This part joins a 6.35 x 0.89 mm gas tube, socketed and fillet welded at its rear, to a metal gasket joint; its sealing tip is the datum. At the tip it seals on a 7.85 mm circle against a flat annealed nickel gasket, 11.9 x 5.6 x 0.7 mm, sinking in 0.09 mm at most; a retainer grips at least 1.5 mm of an 11.4 mm diameter just behind, and a nut with a 9.1 mm bore bears 4.8 mm back with up to 12.5 kN, reaching 21 mm further, with 6 mm left bare beyond it for welding. Everything ahead of the nut's bearing face must pass a 12.76 mm thread core, total length is limited to 40 mm, and 50,000 a year must carry nitrogen, hydrogen, oxygen or silane at 300 bar, hold vacuum and survive 150 °C bakes.

The nut's reach and the bare length need 4.8 + 21 + 6 = 31.8 mm, so I make the part 33.3 mm long. I turn it in one piece from strain-hardened 316L bar: low carbon suits the weld, and the nut's 12.5 kN on 52.8 mm² of shoulder gives 237 MPa, more than annealed bar is sure to take.

A bead of 0.8 mm radius does the sealing. It stands 0.4 mm proud, so the face stays 0.31 mm off the gasket. A 45 degree cone runs from the 4.6 mm bore into the bead without a ledge.

The collar is 12.65 mm across to pass the thread, and the head keeps 2.0 mm of straight 11.4 mm diameter. The shank is 8.9 mm, with a relief at its root so that no fillet holds the nut off the shoulder. The socket, 6.45 mm across and 7.1 mm deep, centres the tube and leaves a 1.225 mm wall, stressed to 96 MPa at 300 bar.

CAD program (FreeCAD, mm):

```python
"""Gland. Along z, with the weld end at z = 0."""

from math import acos, cos, degrees, radians, sin, tan

import FreeCAD as App
import Part
from FreeCAD import Vector

LENGTH = 33.3  # weld end to bead crest
SHANK_D = 8.9
COLLAR_D = 12.65
COLLAR_T = 1.5
HEAD_D = 11.4
SHOULDER_TO_TIP = 4.8
CHAMFER = 0.2  # weld end, socket mouth and shoulder
HEAD_CHAMFER = 0.7  # leads the retainer on
EDGE_BREAK = 0.1
CORNER_R = 0.2  # foot of the head and floor of the socket
RELIEF_W = 1.0
RELIEF_ANGLE = 20
RELIEF_R = 0.25  # runs out within the shank's diameter, clear of the nut's 9.1 bore
BEAD_D = 7.85  # crest circle
BEAD_H = 0.4  # above the face
BEAD_R = 0.8
BEAD_FOOT_R = 0.25
CONE_ANGLE = 45  # bore mouth, tangent to the bead
BORE_D = 4.6
SOCKET_D = 6.45
SOCKET_DEPTH = 7.1
SHOULDER_Z = LENGTH - SHOULDER_TO_TIP
HEAD_Z = SHOULDER_Z + COLLAR_T
FACE_Z = LENGTH - BEAD_H
RELIEF_Z = SHOULDER_Z - RELIEF_W
RELIEF_D = SHANK_D - 2 * RELIEF_W * tan(radians(RELIEF_ANGLE))  # at its corner, before rounding
FLANK_ANGLE = degrees(acos(1 - BEAD_H / (BEAD_R + BEAD_FOOT_R)))  # where the bead runs into its foot
CONE_D = BEAD_D - 2 * BEAD_R * cos(radians(CONE_ANGLE))
CONE_TOP_Z = LENGTH - BEAD_R * (1 - sin(radians(CONE_ANGLE)))
CONE_FOOT_Z = CONE_TOP_Z - (CONE_D - BORE_D) / 2 / tan(radians(CONE_ANGLE))


def rim(part, d, z):
    """The circular edge of diameter d at height z."""
    circles = [e for e in part.Edges if isinstance(e.Curve, Part.Circle)]
    return [e for e in circles if abs(2 * e.Curve.Radius - d) + abs(e.Curve.Center.z - z) < 0.001]


def radial(angle):
    """Unit vector in the XZ plane, at an angle in degrees from +z towards +x."""
    return Vector(sin(radians(angle)), 0, cos(radians(angle)))


# Shank, root relief and collar
shank = [
    Vector(SHANK_D / 2, 0, 0),
    Vector(SHANK_D / 2, 0, RELIEF_Z),
    Vector(RELIEF_D / 2, 0, SHOULDER_Z),
    Vector(COLLAR_D / 2, 0, SHOULDER_Z),
    Vector(COLLAR_D / 2, 0, HEAD_Z),
]

# Head: bore mouth, sealing bead and face run into each other without a corner
bead_center = Vector(BEAD_D / 2, 0, LENGTH - BEAD_R)
foot_center = bead_center + radial(FLANK_ANGLE) * (BEAD_R + BEAD_FOOT_R)
foot_end = Vector(foot_center.x, 0, FACE_Z)
flank = bead_center + radial(FLANK_ANGLE) * BEAD_R
cone_top = Vector(CONE_D / 2, 0, CONE_TOP_Z)
head = [Vector(HEAD_D / 2, 0, HEAD_Z), Vector(HEAD_D / 2, 0, FACE_Z), foot_end]
foot = Part.Arc(foot_end, foot_center - radial(FLANK_ANGLE / 2) * BEAD_FOOT_R, flank).toShape()
bead = Part.Arc(flank, Vector(BEAD_D / 2, 0, LENGTH), cone_top).toShape()

# Socket and flow bore
bore = [
    cone_top,
    Vector(BORE_D / 2, 0, CONE_FOOT_Z),
    Vector(BORE_D / 2, 0, SOCKET_DEPTH),
    Vector(SOCKET_D / 2, 0, SOCKET_DEPTH),
    Vector(SOCKET_D / 2, 0, 0),
    shank[0],
]

outside = Part.makePolygon(shank + head)
inside = Part.makePolygon(bore)
profile = Part.Face(Part.Wire(outside.Edges + [foot, bead] + inside.Edges))
gland = profile.revolve(Vector(0, 0, 0), Vector(0, 0, 1), 360)

# Rounded corners
gland = gland.makeFillet(CORNER_R, rim(gland, HEAD_D, HEAD_Z))
gland = gland.makeFillet(RELIEF_R, rim(gland, RELIEF_D, SHOULDER_Z))
gland = gland.makeFillet(CORNER_R, rim(gland, SOCKET_D, SOCKET_DEPTH))

# Chamfers and broken edges
gland = gland.makeChamfer(
    CHAMFER, rim(gland, SHANK_D, 0) + rim(gland, SOCKET_D, 0) + rim(gland, COLLAR_D, SHOULDER_Z)
)
gland = gland.makeChamfer(HEAD_CHAMFER, rim(gland, HEAD_D, FACE_Z))
gland = gland.makeChamfer(EDGE_BREAK, rim(gland, COLLAR_D, HEAD_Z) + rim(gland, BORE_D, SOCKET_DEPTH))

result = gland
Part.show(result)
```
